Behind the latch of a server bezel, something has to keep the sliding plate and its two springs in place and guide the plate on its centre line. It takes no pull from the bezel; other parts do.

Datum: middle of the bezel, mm, x toward the latch end, y up.
- Four bosses for 2.9 screws at (142, ±16) and (167, ±72), all at one height, 0.35 behind the plate.
- Springs, 6 across, at y ±50 from x 135 to 159.
- Plate's runner at (166, 0): 2.4 wide, 4.4 long, 2 high.
- Two screw heads on the plate at (176, ±22): 5.5 across, 2.4 high. Runner and heads move 6.8 toward -x.
- Lock screw at (147, 0): head 5.6 across on an 8 washer, which must not get out if the screw works loose.
- Room: frame wall at x 135, hand opening from x 183.5.
- 20,000 needed a year.

Since the cover only retains and guides, a flat 1 mm galvanised steel stamping is enough. At this number a progressive die pierces all holes at one station, which keeps the runner's slot true to the locating holes.

The blank is 47 x 158 mm. It lies between the frame wall and the hand opening and covers both springs and all four bosses.

The two holes at x = 142 are 3.1 mm and place the cover; the other two are 3.4 mm and take up tolerance. The runner's slot is 2.7 mm wide, 0.15 mm of play a side, and about 1 mm longer than the travel at each end, so it never acts as a stop. The slots for the moving screw heads are 7.5 mm wide and leave 1 mm all round.

The hole behind the lock is 7 mm: it clears the 5.6 mm head and holds back the 8 mm washer.

CAD program (CadQuery, mm):

```python
"""Latch cover."""

import cadquery as cq

GUIDE_X, GUIDE_Y, POST_X, POST_Y = 167, 72, 142, 16
BOSSES = [(x, side * y) for x, y in ((GUIDE_X, GUIDE_Y), (POST_X, POST_Y)) for side in (1, -1)]
LOCK_X = 147
CAM_HUB = 5.6
CAM_REACH = 12
CAM_PLAY = 0.4
KEY_PLAY = 0.15
STROKE = round(CAM_REACH + CAM_PLAY - CAM_HUB, 1)
RUNNER_X = 166
RUNNER_L = 2
RUNNER_W = 2.4
PADDLE_SCREWS = [(176, 22), (176, -22)]
COVER_T = 1
COVER_IN, COVER_OUT, COVER_H, COVER_R = 136, 183, 158, 3
SCREW_HOLE, CLOSE_HOLE, HEAD_ROOM, CAM_ROOM = 3.4, 3.1, 7.5, 7
COVER_HOLES = [((x, y), CLOSE_HOLE if x == POST_X else SCREW_HOLE) for x, y in BOSSES] + [((LOCK_X, 0), CAM_ROOM)]
COVER_SLOTS = [((x - STROKE / 2, y), STROKE, HEAD_ROOM) for x, y in PADDLE_SCREWS]  # middle, length between centres, width
COVER_SLOTS += [((RUNNER_X - STROKE / 2, 0), STROKE + RUNNER_L + 2, RUNNER_W + 2 * KEY_PLAY)]

cover = (
    cq.Workplane("XY")
    .center((COVER_IN + COVER_OUT) / 2, 0)
    .rect(COVER_OUT - COVER_IN, COVER_H)
    .extrude(COVER_T)
    .edges("|Z")
    .fillet(COVER_R)
)
for middle, d in COVER_HOLES:
    cover = cover.cut(cq.Workplane("XY").moveTo(*middle).circle(d / 2).extrude(COVER_T))
for middle, length, width in COVER_SLOTS:
    cover = cover.cut(cq.Workplane("XY").moveTo(*middle).slot2D(length + width, width).extrude(COVER_T))

result = cover
```
